- Ends the travel of a gantry carriage softly. Two work side by side at each end of a rail.
- Sits in a drilled hole in an aluminium housing: 4 mm across, 8.5 mm deep, square to the face. It is pushed in by hand or with a small press and must stay in.
- Meets the carriage's flat end face. First contact may come at most 8 mm from the housing.
- A belt fitting stands 3 mm ahead of that carriage face and must not strike the housing.
- Room: the rail's edge passes 3.9 mm from the hole's axis.
- Energy: 0.46 J each when 7.4 kg runs in at 0.5 m/s.
- Indoors, dry, light dust.
- 3,200 a year.

At 3,200 a year a small mould pays, and TPU gives a tough spring and a gripping stem in one piece.

The head is 7 mm long. After 3 mm for the belt fitting, 4 mm is free to squeeze, and 0.46 J over 4 mm is a mean force of 115 N. I expect about 2 mm of squeeze, which has to be tested. A diameter of 7.5 mm just clears the rail's edge, though the head may rub there when it bulges. The nose is rounded by 3 mm, so contact starts on a small area and the force builds up gradually. The head tapers by 0.1 mm in radius to leave the mould.

The stem is 4.4 mm in a 4 mm hole, with a 4.8 mm barb 3 mm down and a tapered tip to start it. It is only 6 mm long: squeezed rubber grows lengthwise and traps air, and the spare 2.5 mm of hole lets the shoulder seat.

The part in FreeCAD (millimetres):

```python
"""Bumper."""

import FreeCAD as App
import Part
from FreeCAD import Vector

EDGE, LEAD = 0.5, 0.3  # edge breaks and lead-ins, large and small
BUMPER_D = 7.5
BUMPER_L = 7
BUMPER_NOSE = 3
STEM_D, STEM_L, STEM_PRESS, BARB_D, BARB_AT, BUMPER_DRAFT = 4, 6, 0.4, 4.8, 3, 0.1


def turned(outline):
    """The half section (radius, z) of a round piece."""
    points = [Vector(r, 0, z) for r, z in outline]
    return Part.Face(Part.makePolygon(points + points[:1]))


stem, barb = (STEM_D + STEM_PRESS) / 2, BARB_D / 2
body = Part.makeCone(BUMPER_D / 2, BUMPER_D / 2 - BUMPER_DRAFT, BUMPER_L)
top_edge = max(body.Edges, key=lambda e: e.CenterOfMass.z)
body = body.makeFillet(BUMPER_NOSE, [top_edge])
section = turned([(0, 0), (stem, 0), (stem, EDGE - BARB_AT), (barb, -BARB_AT), (STEM_D / 2 - LEAD, -STEM_L), (0, -STEM_L)])
plug = section.revolve(Vector(0, 0, 0), Vector(0, 0, 1), 360)

result = body.fuse(plug).removeSplitter()
Part.show(result)
```
